A small air cylinder swings on a pin behind its end plate. Design the bracket that holds this pin, for 1,500 cylinders a year. The origin is the cylinder's axis on the plate's rear face; y is across, z is along the pin.
- Plate: 25.4 mm (y) × 19.05 mm (z), with 6-32 threads at (10, 5.8) and (−10, −5.8), screw heads 5.74 mm wide, and a centring pilot 2.4 mm wide and 1 mm high on the axis.
- Pin: 3.14 mm in diameter, 13 mm behind the plate.
- Mating foot: two cheeks 12.5 mm apart straddle the bracket, joined by a web whose inner face is 11.8 mm from the pin; the bends between them have a 1 mm inner radius. It must swing 45 degrees to each side.
- Load at the pin, along the cylinder: 250 N, pushing and pulling, at every stroke for the machine's life; 580 N in a rare mishap.

Two flanges and a back are one folded strip, so I laser-cut S355 sheet, 1.21 mm thick, fold it twice and ream the pin's holes in line. Over the flanges it is 12 mm, which leaves 0.25 mm per side in the foot.

The screws stand on a diagonal, so each flange gives way at one end to a flat tab for a screw. The bracket is the same after half a turn. The flanges' rounded corners let the foot swing 57 degrees.

Pushing only presses the back on the plate. Pulling twists it between the two screws, and I estimate 570 MPa at the bend reliefs, still to be tested. The reliefs are therefore wide and round, 3.2 mm, but soft S355 would still yield. So back and bends are case-hardened to 55 HRC, 0.2 mm deep. The pin's holes stay soft; their bearing pressure is only 125 / (3.14 × 1.21) = 33 MPa. After a 580 N mishap the bracket must be checked for cracks.

The model, in build123d:

```python
"""Clevis bracket. Its back is z = 0, and z points away from the plate; x is the brief's -y, and y is its z. Each flange gives way at one end to a tab for a screw."""

from build123d import *

INCH = 25.4
BODY_H = 3 / 4 * INCH
MOUNT_Y, MOUNT_Z = 10, 5.8  # screw pattern, two holes on a diagonal
BODY_HOLES = [(-MOUNT_Y, MOUNT_Z), (MOUNT_Y, -MOUNT_Z)]
BRACKET_HOLES = [(-y, z) for y, z in BODY_HOLES]
SCREW_HOLE = 3.8
PLATE_W = INCH
PLATE_H = BODY_H
BRACKET_T, BEND_R = 1.21, 1
BRACKET_SPAN = 12  # over the flanges
PIVOT_REACH = 13  # from the plate to the pin
NOSE_R = INCH / 8  # metal round the pin, on bracket and foot
FLANGE_R, TAB_R = 2.5, 1.2
BEND_RELIEF_W = 3.2  # wide and round, since the pull on the pin passes it
BRACKET_PILOT_HOLE = 2.7
PIVOT_HOLE = 3.2


def channel(span, thickness, height):
    """A U of sheet in the plane yz, its back on z = 0."""
    with BuildSketch(Plane.YZ) as section:
        with Locations((0, height)):
            RectangleRounded(span, 2 * height, BEND_R + thickness)
            RectangleRounded(span - 2 * thickness, 2 * (height - thickness), BEND_R, mode=Mode.SUBTRACT)
        Rectangle(span, height, align=(Align.CENTER, Align.MIN), mode=Mode.INTERSECT)
    return section.sketch


half, bend_start = PLATE_W / 2, BRACKET_SPAN / 2 - BRACKET_T - BEND_R
flange_w, flange_h = half + NOSE_R, PIVOT_REACH + NOSE_R
with BuildPart() as flange:
    extrude(channel(BRACKET_SPAN, BRACKET_T, flange_h), amount=half, both=True)
    with Locations((-NOSE_R, 0, 0)):
        Box(flange_w, BRACKET_SPAN, flange_h, align=Align.MIN, mode=Mode.INTERSECT)
    fillet(flange.edges().filter_by(Axis.Y).group_by(Axis.Z)[-1], FLANGE_R)
with BuildPart() as bracket:
    with BuildSketch() as base:
        Rectangle(PLATE_W, 2 * bend_start)
        with PolarLocations(0, 2), Locations((-half, 0)):
            Rectangle(half - NOSE_R - BEND_RELIEF_W, PLATE_H / 2, align=Align.MIN)
        fillet([v for v in base.vertices() if abs(v.Y) > BRACKET_SPAN / 2], TAB_R)
        with PolarLocations(0, 2), Locations((-NOSE_R - BEND_RELIEF_W / 2, bend_start)):
            Circle(BEND_RELIEF_W / 2, mode=Mode.SUBTRACT)
    extrude(amount=BRACKET_T)
    with PolarLocations(0, 2):
        add(flange.part)
    Hole(BRACKET_PILOT_HOLE / 2)
    with Locations([(-y, z) for y, z in BRACKET_HOLES]):
        Hole(SCREW_HOLE / 2)
    with Locations(Plane.XZ * Pos(0, PIVOT_REACH)):
        Hole(PIVOT_HOLE / 2)

result = bracket.part
```
